Three surge arresters in an 11 kV cable bay need a common earth. The same conductor also takes fault current arriving from the cable screens.

Datum: the inside corner where the plane of the arresters' feet meets the inner face of the steel front panel.
- Arrester feet, M10, lie 190, 400 and 610 mm from the panel. Each is bolted through the earth conductor to a steel beam behind it.
- On the panel are two M10 bolts, 50 and 233 mm from the plane of the feet, on the arresters' side. The nearer one takes the earth lead, whose lug lies on the panel's outer face, the farther one the link from the screens, which lies on the conductor itself. The panel is 3 mm thick and painted.
- All five bolts lie at one height.
- Fault: 16 kA for 1 s between the two panel bolts.
- Indoors, with some condensation. One per substation, 150 a year.

All five bolts lie at one height, on two faces at right angles, so one flat bar with one bend reaches them all. That saves a bolted joint in the earth path. It is copper, 30 × 5 mm, laser-cut with its holes and bent; left bare, it only tarnishes in the damp.

The section comes from the fault. Between the panel bolts 150 mm² carries 16 kA, or 107 A/mm², and one second of that warms copper by about 70 K. The long leg runs 640 mm from the panel, 30 mm past the last arrester. The short leg ends 15 mm past the screens' bolt. Holes are 11 mm for M10. The long leg lies flat between feet and beam, so the arresters' own bolts clamp it.

At the nearer panel bolt the fault current has to cross the panel to reach the lead's lug. Paint there would leave it only the bolt, whose 58 mm² would carry 276 A/mm², far more than steel bears for a second. So before the bar goes on, both faces of the panel must be bared round that bolt, 30 mm across, and coated with contact grease against rust.

The part in OpenSCAD (millimetres):

```openscad
// Arrester earth bar.

$fn = 96;
eps = 0.01;

CLEAR_10 = 11;
MV_BAR_W = 30;
MV_BAR_T = 5;
BAR_END = 15;
MV_FRONT = 1330;
POLES = [720, 930, 1140];
CONTACT_T = 6;
RISER_Y = -1130;
ARRESTER_L = 200;
ARRESTER_Y = RISER_Y + ARRESTER_L;
ARRESTER_EARTH_Y = ARRESTER_Y - 50;
CLEAT = [90, 70, 60];
CLEAT_Y = RISER_Y - CONTACT_T - 12 + CLEAT[1] / 2;
SCREEN_LINK_Y = CLEAT_Y - 50;

function arc(c, r, from, to, n = 24) =
    [for (i = [0:n]) let (a = from + (to - from) * i / n) c + r * [cos(a), sin(a)]];

// Section of a bar bent down at its right end; the inside radius is one thickness.
module folded(x_end, y_end, t) {
    bend = [-2 * t, -t];
    polygon(concat(
        [[x_end, 0], [x_end, t]],
        arc(bend, 2 * t, 90, 0),
        [[0, y_end], [-t, y_end]],
        arc(bend, t, 0, 90)
    ));
}

// Lies along a beam of the cable bay and turns onto the front panel. The origin is the inside corner of feet and panel, at the bolts' height.
// places: x of the holes along the beam, counted from the same zero as MV_FRONT, the panel's inner face.
// studs: y of the holes for the panel's bolts, from the plane of the arresters' feet.
module earth_angle(places, studs) {
    difference() {
        linear_extrude(MV_BAR_W, center = true)
            folded(POLES[0] - MV_FRONT - 2 * BAR_END, min(studs) - BAR_END, MV_BAR_T);
        for (x = places)
            translate([x - MV_FRONT, -eps, 0])
                rotate([-90, 0, 0])
                    cylinder(d = CLEAR_10, h = MV_BAR_T + 2 * eps);
        for (y = studs)
            translate([eps, y, 0])
                rotate([0, -90, 0])
                    cylinder(d = CLEAR_10, h = MV_BAR_T + 2 * eps);
    }
}

// Lies under the feet of the arresters.
module arrester_earth_bar() {
    earth_angle(POLES, [for (y = [ARRESTER_EARTH_Y, SCREEN_LINK_Y]) y - ARRESTER_Y]);
}

arrester_earth_bar();
```
